Two parallel 8 mm shafts, 52 mm apart, drive the doors of a delivery robot, and near each side wall both need a bearing; this piece holds that pair, 6,000 a year. The datum is the point midway between the shafts on the wall's inner face: the wall is 2 mm sheet with 13 mm holes for the shafts and passes M4 screws from outside at 42 mm to either side. The bearings are 688 size, 16 mm outside and 5 wide, and each belt pulls with up to 43 N, 10 mm outside the wall's inner face; a cable grommet begins 52 mm to one side of the datum and a shelf's rim 23 mm below it.

Sheet 2 mm thick can't hold a 5 mm wide bearing, so the bearings get a solid block behind it. I saw it from 30 × 10 flat bar of 6061-T6, 98 mm long, which ends 3 mm short of the grommet.

Both seats are 16 H7 and 5 mm deep, open towards the wall. The wall, with its 13 mm holes, then shuts the bearings in, and no circlips are needed. Behind each seat a 13 mm hole lets the shaft through and leaves a 1.5 mm shoulder for the outer ring. Both seats are bored in one clamping, so the shafts stay parallel and at the right distance.

The M4 threads run through the full 10 mm at the two ends. The screws come from outside, so the block can be left loose until the shafts have lined it up. The seats' mouths are chamfered by 0.5 mm to start the bearings straight.

The part in CadQuery (millimetres):

```python
"""Bearing block."""

import cadquery as cq

LOWER_SHAFT_Y = -75
UPPER_SHAFT_Y = -23
SHAFTS_APART = UPPER_SHAFT_Y - LOWER_SHAFT_Y
BLOCK, BLOCK_PITCH, SEAT_D, SEAT_DEEP, SEAT_PASS = (98, 30, 10), 84, 16, 5, 13  # seats: 688 bearing, 16 H7
EDGE = 0.5  # chamfer of turned and milled pieces


def make_bearing_block():
    """z = 0 lies on the side frame, which shuts the bearings in."""
    return (
        cq.Workplane("XY", origin=(0, 0, -BLOCK[2]))
        .box(*BLOCK, centered=(True, True, False))
        .faces(">Z")
        .workplane(origin=(0, 0, 0))
        .rarray(SHAFTS_APART, 1, 2, 1)
        .cboreHole(SEAT_PASS, SEAT_D, SEAT_DEEP)
        .faces(">Z")
        .edges("%CIRCLE")
        .chamfer(EDGE)
        .faces(">Z")
        .workplane(origin=(0, 0, 0))
        .rarray(BLOCK_PITCH, 1, 2, 1)
        .hole(4)
    )


result = make_bearing_block()
```
